Behind a robot's gear cover, four cable pairs are plugged together when the wrist is fitted, and the fixed halves need a holder on the cover's upright rear face. The cover offers two M6 threads, 8 mm deep and 60 mm apart on one level; the connectors need panel holes of 15.5 mm for two signal plugs and 21.5 mm for two power plugs. A fitter plugs and unplugs them from behind and above with up to 100 N, oil mist and splashes reach the place, and 2,500 robots are built a year.

All four connectors fit in one row on a strip 110 mm wide: power plugs 14 mm either side of the middle, signal plugs at 40 mm. At least 6.5 mm of sheet remains between holes, and 7 mm at the edges.

The strip is 3 mm stainless steel, laser-cut and bent once, so it needs no coating in the splashes. One leg, 34 mm high, lies on the cover with two 6.6 mm holes. The other stands out and slopes down by 35°, which tips the upper plugs back toward the fitter's hand.

The connector row sits 50 mm from the bend. A pull of 100 N there has a lever of 63 mm to the screws and bends the sheet between their holes with 100 × 63 / 145 = 43 MPa, so no rib is needed. Tumbling takes the burrs off, because cables are handled all round it.

The model, in CadQuery:

```python
"""Coupling bracket."""

from math import hypot
import cadquery as cq

CLEAR = {3: 3.4, 4: 4.5, 5: 5.5, 6: 6.6, 8: 9, 10: 11, 12: 13.5, 16: 17.5, 20: 22, 24: 28}
# a plug pair between the robot's harness and the wrist's: its seat in the bracket (y, hole)
COUPLINGS = {"feedback 5": (-40, 15.5), "power 5": (-14, 21.5), "power 6": (14, 21.5), "feedback 6": (40, 15.5)}

# middle line of the bent strip, (x, z)
top, bend, end = (-1.5, 34), (-1.5, 0), (-58, -40)
bend_radius = 3
width, t = 110, 3

length = hypot(end[0] - bend[0], end[1] - bend[1])
run_x, run_z = (end[0] - bend[0]) / length, (end[1] - bend[1]) / length
miter = t / 2 * run_x / (1 - run_z)
outer = (bend[0] + t / 2, bend[1] + miter)
inner = (bend[0] - t / 2, bend[1] - miter)

piece = (
    cq.Workplane("XZ")
    .polyline([
        (top[0] + t / 2, top[1]),
        outer,
        (end[0] - t / 2 * run_z, end[1] + t / 2 * run_x),
        (end[0] + t / 2 * run_z, end[1] - t / 2 * run_x),
        inner,
        (top[0] - t / 2, top[1]),
    ])
    .close()
    .extrude(width / 2, both=True)
)
for (x, z), radius in ((outer, bend_radius + t), (inner, bend_radius)):
    piece = piece.edges("|Y").edges(cq.selectors.NearestToPointSelector((x, 0, z))).fillet(radius)

# screw holes in the upright leg
screws = (
    cq.Workplane("YZ", origin=(bend[0], 0, top[1] - 12))
    .pushPoints([(y, 0) for y in (-30, 30)])
    .circle(CLEAR[6] / 2)
    .extrude(t, both=True)
)
piece = piece.cut(screws)

# coupling seats in the sloping leg
slope = cq.Plane(origin=(bend[0], 0, bend[1]), xDir=(run_x, 0, run_z), normal=(-run_z, 0, run_x))
for y, hole in COUPLINGS.values():
    piece = piece.cut(cq.Workplane(slope).center(50, y).circle(hole / 2).extrude(t, both=True))

result = piece
```
